We need the fixed middle of a geared servo motor, the part that bolts to the customer's machine. Datum: its mounting face.

- Machine: 85 H7 bore in front; four M8 bolts on 105 mm at 45°, put in from behind.
- Bearing ring, seated 8 mm ahead: 70 mm spigot 3.5 long, eight M3 screws on 77 mm, 7 mm into this part.
- Toothed ring, seated 25 mm behind: the same spigot, eight M4 screws on 78 mm, also 7 mm in. Its 61 mm sleeve reaches forward inside this part.
- Both screw sets start at 22.5°, every 45°. Each joint has a 3 mm dowel at 270° on its screw circle and a 70 x 1 O-ring.

The two spigots must run true to each other. An 89 mm disc follows behind. Loads, singly: 800 N sideways 59 mm ahead, 2,800 N endwise, 34 N m. Splashes outside, grease inside. 3,000 a year.

At 3,000 a year a die casting in A380 pays: the square flange, screw bosses and pockets come out of the die, and only fits, joints and holes are machined.

One 70 mm bore runs right through and takes both spigots, so they share an axis. A groove at each end holds its O-ring.

The flange is 90 mm square and 10 mm thick, which leaves about 3 mm outside the 9 mm bolt holes. An M8 cap head reaches in to 46 mm from the axis, so it clears the 89 mm disc. A rearward thrust of 2,800 N puts 700 N on each bolt.

The barrel is 77 mm across at its root, a 3.5 mm wall, with 8.4 mm bosses for the M4 threads. M3 and M4 holes come from opposite ends and stop well short of each other. Drafted pockets in flange and pilot thin the heavy sections, which would otherwise cool slowly and turn porous.

CAD program (CadQuery, mm):

```python
"""Flange housing."""

import math
import cadquery as cq

PITCH = {2: 0.4, 2.5: 0.45, 3: 0.5, 4: 0.7, 6: 1.0}  # ISO 261 coarse threads
LEAD_IN = 0.3
EDGE = 0.5
SNUG = 0.02  # play of a close seat, on diameter
REAM_STOCK = 0.2
REAM_RUNOUT = 0.8
CAST_STOCK, CAST_R, POCKET_DRAFT = 0.5, 0.8, 4  # die castings: stock on machined faces, inside corners, draft of cored pockets
FLANGE_SIDE, FLANGE_T, FLANGE_R, FLANGE_DRAFT, FLANGE_EDGE_R = 90, 10, 8, 2, 0.6
MOUNT_CIRCLE, MOUNT_HOLE, MOUNT_ANGLES = 105, 9, (45, 135, 225, 315)  # for M8 machine bolts
EJECTOR_D, EJECTOR_DEPTH, EJECTOR_CIRCLE = 5, 0.2, 99
EJECTOR_ANGLES = [corner + way * 11 for corner in MOUNT_ANGLES for way in (-1, 1)]
PILOT_D, PILOT_L = 85, 8  # machine pilot 85 h7
BARREL_D, BARREL_END, BARREL_DRAFT, CASE_BOSS_D, DOWEL_BOSS_D = 77, 25, 1.5, 8.4, 6.8
FLANGE_POCKETS, PILOT_POCKETS = (82.6, 4, 6.5, 9), (78, 3.4, 9, 6.5)  # circle, width, depth, and degrees from a screw to their ends' centres
CORNER_POCKETS, CORNER_POCKET_DEPTH = ((96, 11, 5.6), (91.4, 21.5, 3.4)), 7  # circle, degrees from a bolt, diameter; they leave walls of 2.4 and 1.4 to the flange's sides
SPIGOT_D = 70
GLAND_D = 71.6
GLAND_L = 1.4
CASE_CIRCLE = 78
CASE_SCREW = 4
CASE_THREAD = 8.5
CASE_ANGLES = [22.5 + 45 * k for k in range(8)]
DOWEL_D, DOWEL_ANGLE, DOWEL_DEPTH = 3, 270, 4.2
RACE_CIRCLE = 77
RACE_SCREW = 3
RACE_THREAD = 8


def polar(radius, angle):
    return radius * math.cos(math.radians(angle)), radius * math.sin(math.radians(angle))


def spots(circle, angles):
    return [polar(circle / 2, angle) for angle in angles]


def on_circle(body, circle, angles, z, facing=1):
    """Places on a bolt circle, on a face that looks to the rear (1) or to the front (-1)."""
    face = cq.Workplane(cq.Plane((0, 0, z), (1, 0, 0), (0, 0, facing)))
    return body.copyWorkplane(face).pushPoints([(x, facing * y) for x, y in spots(circle, angles)])


def chamfered(corners):
    """(diameter, z) points of a turned outline; a third number chamfers that corner."""
    points = []
    for k, (d, z, *size) in enumerate(corners):
        if not size:
            points.append((d, z))
            continue
        for other in (corners[k - 1], corners[(k + 1) % len(corners)]):
            share = size[0] / math.hypot((other[0] - d) / 2, other[1] - z)
            points.append((d + (other[0] - d) * share, z + (other[1] - z) * share))
    return points


def turned(corners):
    """The half section, revolved about z."""
    outline = [(d / 2, z) for d, z in chamfered(corners)]
    return cq.Workplane("XZ").polyline(outline).close().revolve(360, (0, 0, 0), (0, 1, 0))


def tap_drill(size):
    return round(size - PITCH[size], 2)


def tap_drill_depth(size, depth):
    return depth + 2.5 * PITCH[size]


def tapped_holes(body, circle, angles, z, facing, size, depth):
    body = on_circle(body, circle, angles, z, facing).hole(size, depth)
    return on_circle(body, circle, angles, z, facing).hole(tap_drill(size), tap_drill_depth(size, depth))


def reamed_holes(body, circle, angles, z, facing, d, depth):
    body = on_circle(body, circle, angles, z, facing).cskHole(d, d + 2 * LEAD_IN, 90, depth)
    return on_circle(body, circle, angles, z, facing).hole(d - REAM_STOCK, depth + REAM_RUNOUT)


HOUSING_BORE = [(GLAND_D, -PILOT_L, LEAD_IN), (GLAND_D, GLAND_L - PILOT_L), (SPIGOT_D, GLAND_L - PILOT_L, 0.2),
                (SPIGOT_D, BARREL_END - GLAND_L, 0.2), (GLAND_D, BARREL_END - GLAND_L), (GLAND_D, BARREL_END, LEAD_IN)]


def kidneys(circle, width, spans, z, depth):
    """Curved, drafted slots on a circle, each from one angle to another; a negative depth goes to the front."""
    radius, top = circle / 2, width / 2
    floor = top - abs(depth) * math.tan(math.radians(POCKET_DRAFT))
    plane = cq.Workplane("XZ", origin=(radius, 0, z))
    tip = (
        plane.polyline([(0, 0), (top, 0), (floor, depth), (0, depth)])
        .close()
        .revolve(180, (0, 0, 0), (0, 1, 0))
    )
    rooms = cq.Workplane()
    for start, end in spans:
        room = (
            cq.Workplane("XZ", origin=(radius, 0, z))
            .polyline([(-top, 0), (top, 0), (floor, depth), (-floor, depth)])
            .close()
            .revolve(end - start, (-radius, 0, 0), (-radius, 1, 0))
            .union(tip.rotate((radius, 0, 0), (radius, 0, 1), 180))
            .union(tip.rotate((0, 0, 0), (0, 0, 1), end - start))
        )
        rooms = rooms.union(room.rotate((0, 0, 0), (0, 0, 1), start))
    return rooms


def cored(room, way=1):
    """The room that a drafted core leaves, toward the rear (1) or the front (-1), with its floor rounded."""
    return room.faces(">Z" if way > 0 else "<Z").edges().fillet(CAST_R)


def housing_blank():
    """The cast flange and the barrel with its bosses, behind the mounting face."""
    flange = cq.Sketch().rect(FLANGE_SIDE, FLANGE_SIDE).vertices().fillet(FLANGE_R)
    blank = (
        cq.Workplane()
        .placeSketch(flange)
        .extrude(FLANGE_T, taper=FLANGE_DRAFT)
        .faces(">Z")
        .edges()
        .fillet(FLANGE_EDGE_R)
    )
    barrel = (
        cq.Sketch()
        .circle(BARREL_D / 2)
        .push(spots(CASE_CIRCLE, CASE_ANGLES))
        .circle(CASE_BOSS_D / 2)
        .push(spots(CASE_CIRCLE, [DOWEL_ANGLE]))
        .circle(DOWEL_BOSS_D / 2)
        .reset()
        .clean()
        .vertices()
        .filter(lambda v: abs(math.hypot(v.X, v.Y) - BARREL_D / 2) < 1e-3 and abs(v.Y) > 1)
        .fillet(CAST_R + 0.2)
    )
    blank = blank.union(
        cq.Workplane(origin=(0, 0, FLANGE_T)).placeSketch(barrel).extrude(BARREL_END - FLANGE_T, taper=BARREL_DRAFT)
    )
    flange_back = blank.faces("|Z").faces(">Z[-2]").val()
    blank = blank.newObject(flange_back.innerWires()[0].Edges()).fillet(CAST_R - 0.2)
    mark = cq.Solid.makeCone(EJECTOR_D / 2 - 0.05, EJECTOR_D / 2, EJECTOR_DEPTH)
    marks = (
        cq.Workplane(origin=(0, 0, FLANGE_T - EJECTOR_DEPTH))
        .pushPoints(spots(EJECTOR_CIRCLE, EJECTOR_ANGLES))
        .eachpoint(lambda loc: mark.moved(loc), True)
    )
    return blank.cut(marks)


def housing_pockets():
    """Behind the flange, in the pilot and in the flange's corners; the last two begin in the machining stock."""
    stops = sorted([*CASE_ANGLES, DOWEL_ANGLE])
    between = list(zip(stops, [*stops[1:], stops[0] + 360]))
    rooms = []
    for (circle, width, depth, gap), z, way in ((FLANGE_POCKETS, FLANGE_T, -1), (PILOT_POCKETS, -PILOT_L - CAST_STOCK, 1)):
        rooms.append(cored(kidneys(circle, width, [(a + gap, b - gap) for a, b in between], z, way * depth), way))
    for circle, aside, d in CORNER_POCKETS:
        angles = [corner + way * aside for corner in MOUNT_ANGLES for way in (-1, 1)]
        corners = (
            cq.Workplane(origin=(0, 0, -CAST_STOCK))
            .pushPoints(spots(circle, angles))
            .circle(d / 2)
            .extrude(CORNER_POCKET_DEPTH, taper=POCKET_DRAFT)
        )
        rooms.append(cored(corners))
    return rooms


housing = housing_blank().union(
    turned([(0, -PILOT_L), (PILOT_D - SNUG, -PILOT_L, EDGE), (PILOT_D - SNUG, 0), (0, 0)])
)
for pocket in housing_pockets():
    housing = housing.cut(pocket)
housing = housing.cut(
    turned([(0, -PILOT_L - 1), (PILOT_D, -PILOT_L - 1), (PILOT_D, -PILOT_L), *HOUSING_BORE,
            (PILOT_D, BARREL_END), (PILOT_D, BARREL_END + 1), (0, BARREL_END + 1)])
)
housing = on_circle(housing, MOUNT_CIRCLE, MOUNT_ANGLES, FLANGE_T).cskHole(MOUNT_HOLE, MOUNT_HOLE + 2 * LEAD_IN, 90, FLANGE_T)
housing = tapped_holes(housing, CASE_CIRCLE, CASE_ANGLES, BARREL_END, 1, CASE_SCREW, CASE_THREAD)
housing = tapped_holes(housing, RACE_CIRCLE, CASE_ANGLES, -PILOT_L, -1, RACE_SCREW, RACE_THREAD)
housing = reamed_holes(housing, CASE_CIRCLE, [DOWEL_ANGLE], BARREL_END, 1, DOWEL_D, DOWEL_DEPTH)
housing = reamed_holes(housing, RACE_CIRCLE, [DOWEL_ANGLE], -PILOT_L, -1, DOWEL_D, DOWEL_DEPTH)

result = housing
```
